- Small gear in a model servo's train. It turns with a brass wheel and drives the next one at 5 to 1.
- Heights start at the brass wheel's underside. That wheel is 1.0 mm thick, with a web from 0.3 to 1.0 to be gripped, and can be broached to any outline.
- The driven wheel has 50 teeth: module 0.3, 20 degrees, shift -0.4, thinned for backlash. It is 9 mm away and lies from 1.5 to 2.7.
- Both gears turn on a fixed, hardened 1.5 mm pin, which enters from above.
- A fixed pad lies at -0.05. Another gear turns at 3.2.
- 27 mN m at stall, about 4,300 rpm, both ways, greased.
- One per servo, 30,000 servos a year.

Ten teeth give the 5 to 1, and each meets the load five times for every turn of the driven wheel. At 27 / 1.5 = 18 N a time I want steel here: 42CrMo4 bar, bought tempered. It can still be hobbed, and no later heat treatment moves the bore.

A shift of +0.4 matches the wheel and leaves 0.48 mm between root and bore. The bore is 1.52 mm on the 1.5 mm pin, with its lead-in at the top, where the pin enters.

The bar is hobbed from end to end. Over the first 1.0 mm the blank is turned down to 3.2 mm, so stub teeth remain there to key into the brass wheel, and the full teeth above make a shoulder for pressing. The full teeth are 2.15 mm long. That brings the top to 3.15, just short of the gear above.

The model, in FreeCAD:

```python
"""First pinion."""

import math

import FreeCAD as App
import Part
from FreeCAD import Vector

LEAD_IN = 0.3
Z_DECK = 25.3  # the case's floor under the gears, as a height in the servo; it cancels out of this part
MODULE, TEETH, SHIFT, ANGLE, BACKLASH = 0.3, 10, 0.4, 20, 0
TOOTH_CHAMFER = 0.15
STUB_HEIGHT = 0.4  # teeth left on a pinion's spigot, above the root; 0.355 once stub_radius has rounded

PIN_BORE = 1.52
THRUST_PAD = 0.2
RUN = 0.05  # grease film at a thrust face
FACE_GAP = 0.5  # between gears that overlap: twice what they can float together
WHEEL_1_FACE = 1.0
WHEEL_2_FACE = 1.2
Z_GEAR_1 = Z_DECK + THRUST_PAD + RUN
Z_WHEEL_2 = Z_GEAR_1 + WHEEL_1_FACE + FACE_GAP
Z_GEAR_3 = Z_WHEEL_2 + WHEEL_2_FACE + FACE_GAP  # underside of the gear above
PINION_1_FACE = Z_GEAR_3 - RUN - Z_GEAR_1 - WHEEL_1_FACE

tip_radius = MODULE * (TEETH / 2 + 1 + SHIFT)
root_radius = MODULE * (TEETH / 2 - 1.25 + SHIFT)
base_radius = MODULE * TEETH / 2 * math.cos(math.radians(ANGLE))
stub_radius = round(root_radius + STUB_HEIGHT, 1)


def turned(points):
    """A half section (radius, height), revolved about z."""
    section = [Vector(x, 0, z) for x, z in points]
    profile = Part.Face(Part.makePolygon(section + section[:1]))
    return profile.revolve(Vector(0, 0, 0), Vector(0, 0, 1), 360)


def half_tooth(radius):
    """Half the angle that an involute tooth takes at a radius."""
    alpha = math.radians(ANGLE)
    there = math.acos(min(1, base_radius / radius))
    thick = MODULE * (math.pi / 2 + 2 * SHIFT * math.tan(alpha)) - BACKLASH
    return thick / (MODULE * TEETH) + math.tan(alpha) - alpha - math.tan(there) + there


def polar(radius, angle):
    return Vector(radius * math.cos(angle), radius * math.sin(angle), 0)


def tooth_gaps(length):
    """The gaps between the teeth; a tooth stands on +x."""
    tip, middle = tip_radius + 0.02, math.pi / TEETH
    start = base_radius  # the flanks run straight from here down to the root
    radii = [start + (tip - start) * k / 4 for k in range(5)]
    foot = middle - half_tooth(start)
    edges = [Part.Arc(polar(root_radius, -foot), Vector(root_radius, 0, 0), polar(root_radius, foot)).toShape()]
    for way in (1, -1):
        flank = [polar(r, way * (middle - half_tooth(r))) for r in radii]
        curve = Part.BSplineCurve()
        curve.interpolate(flank)
        side = [
            Part.makeLine(polar(root_radius, way * foot), flank[0]),
            curve.toShape(),
            Part.makeLine(flank[-1], Vector(tip + MODULE, 0, 0)),
        ]
        edges += side[::way]  # out along one flank, back along the other
    gap = Part.Face(Part.Wire(edges)).extrude(Vector(0, 0, length))
    return [gap.rotated(Vector(0, 0, 0), Vector(0, 0, 1), (k + 0.5) * 360 / TEETH) for k in range(TEETH)]


spigot = WHEEL_1_FACE
face = PINION_1_FACE

r, stub, c, length = tip_radius, stub_radius, TOOTH_CHAMFER, spigot + face
outside = [(stub - LEAD_IN, 0), (stub, LEAD_IN), (stub, spigot), (r, spigot), (r, length - c), (r - c, length)]
bore = PIN_BORE / 2
pin_bore = [(bore + LEAD_IN, length), (bore, length - LEAD_IN), (bore, 0)]

# the seam of the turned blank lies in a gap, so it splits no tooth
blank = turned(outside + pin_bore).rotated(Vector(0, 0, 0), Vector(0, 0, 1), 180 / TEETH)

result = blank.cut(tooth_gaps(length))
Part.show(result)
```
